This is the driving face of a slip clutch that must let go at about 1.5 N m, so that a knock on an underwater camera does not reach its gears. Taking the underside of the index wheel above as datum, a friction ring (26 x 34 x 1 mm, friction 0.35, on a 0.1 mm glue line) lies against it, a stack of three greased disc springs, 20 mm across with a 10.2 mm bore, presses upward with 240 N on a seat 3.1 mm below it, and a coupling piece 34 mm across has its face 6.9 mm below, with a slot 12.06 mm wide and 3.8 mm deep to drive this part. A 9 mm shaft runs through on the axis and turns with the wheel, but is not keyed to the springs; the place is dry, and 20 are needed a year.

The torque comes from 240 N on a mean radius of 15 mm: 240 × 0.35 × 0.015 = 1.26 N m. The greased springs slide where the lever is shortest, at their inner edges; with a friction of 0.1 they add 240 × 0.1 × 0.0051 = 0.12, which makes 1.38. That is 8% under the 1.5 asked, so the shim between the shaft's end and the washer under the springs is thinned, which presses them harder, until the clutch slips at 1.4 to 1.6 N m on a torque gauge.

The plate is turned from 6061-T6, 34 mm across and 5 mm thick. On top a 25.8 mm pilot centres the friction ring; at 0.6 mm high it cannot touch the wheel. From below a 20.4 mm seat guides the springs and leaves a 2.6 mm web, of which 0.6 is the pilot; the other 2 mm, the friction ring and its glue put their seat at the 3.1 mm asked. Sinking the springs inside the plate keeps the stack short.

A tenon 12 mm wide and 3.5 mm high is milled underneath, with chamfered tips to find the slot. The seat cuts away its middle, and the two ends that remain have the longest lever. The 9 mm bore is reamed to run on the shaft.

CAD program (build123d, mm):

```python
"""Clutch plate, tenon down; z = 0 is the underside on which the tenon stands, 6.1 below the index wheel."""

from build123d import *

STUB_D = 9
LINING_PILOT = (25.8, 0.6)
CLUTCH_T, CLUTCH_WEB, SPRING_SEAT = 5, 2, 20.4
COUPLING_D = 34
TENON_W, TENON_H, TENON_LEAD = 12, 3.5, 0.8
UP = (Align.CENTER, Align.CENTER, Align.MIN)
CUT = Mode.SUBTRACT


def disc(d, low, high, mode=Mode.ADD):
    with Locations((0, 0, low)):
        Cylinder(d / 2, high - low, align=UP, mode=mode)


def rims(piece, *spots):
    """The circular edges about z at these (diameter, height)."""
    circles = piece.edges().filter_by(GeomType.CIRCLE)
    return [e for e in circles for d, z in spots if abs(2 * e.radius - d) < 0.01 and (e.arc_center - Vector(0, 0, z)).length < 0.01]


def oldham_tenon(plane):
    """A tenon with a lead-in on each flank; it stands on the plane and runs along its x."""
    flank = [(TENON_W / 2, 0), (TENON_W / 2, TENON_H - TENON_LEAD), (TENON_W / 2 - TENON_LEAD, TENON_H)]
    with BuildPart() as tenon:
        with BuildSketch(Plane.YZ):
            Polygon(*flank, *[(-y, z) for y, z in reversed(flank)], align=None)
        extrude(amount=COUPLING_D, both=True)
        Cylinder(COUPLING_D / 2, TENON_H, align=UP, mode=Mode.INTERSECT)
    add(plane * tenon.part)


pilot, high = LINING_PILOT
with BuildPart() as plate:
    disc(COUPLING_D, 0, CLUTCH_T)
    disc(pilot, CLUTCH_T, CLUTCH_T + high)
    oldham_tenon(Plane((0, 0, 0), x_dir=(0, 1, 0), z_dir=(0, 0, -1)))
    disc(SPRING_SEAT, -TENON_H, CLUTCH_T - CLUTCH_WEB, CUT)
    disc(STUB_D, 0, CLUTCH_T + high, CUT)
    chamfer(rims(plate, (STUB_D, CLUTCH_T + high)), 0.3)

result = plate.part
```
